The driven roller of a sander's conveyor is a bare steel tube. It needs a surface that grips the inside of the rubber conveyor belt.

- Tube: 127 mm outside, 646 mm long, on the roller's axis.
- Belt: 640 mm wide, wrapped half round the roller.
- Cheeks stand 650 mm apart, centred on the tube.
- Shaft speed: 13.3 to 66.7 rpm. The belt's inside must run at 6 m/min or less at the lowest speed, and at 28 m/min or more at the highest.
- Torque: 150 N m, with starts and stops under load.
- The bed's height is matched to the finished roller.
- Fine wood dust; no oil.
- 150 rollers a year.

The speeds settle the diameter. At 66.7 rpm, 28 m/min needs at least 134 mm; at 13.3 rpm, 6 m/min allows at most 143 mm. I choose 140 mm, which gives 5.9 to 29.3 m/min and leaves a rubber wall of 6.5 mm on the tube.

Natural rubber grips the belt well, and with no oil about there is no need for an oil-proof grade. It is vulcanised straight onto the steel in a mould, to finished size, so it needs no turning. The bond is lightly loaded: 150 N m at a radius of 63.5 mm is 2,360 N over 258,000 mm², or 0.009 MPa.

The cover runs the tube's full 646 mm. That is 3 mm more than the belt at each side and still clears the cheeks by 2 mm.

The part in OpenSCAD (millimetres):

```openscad
// Feed cover.

$fn = 192;

FEED_D = 140;
ROLLER_HALF = 323;
FEED_CORE = 127;
eps = 0.01;

// A roller's tube along X, about its middle.
module ring(outside, bore, length) {
    rotate([0, 90, 0])
        difference() {
            cylinder(d = outside, h = length, center = true);
            cylinder(d = bore, h = length + 2 * eps, center = true);
        }
}

ring(FEED_D, FEED_CORE, 2 * ROLLER_HALF);
```
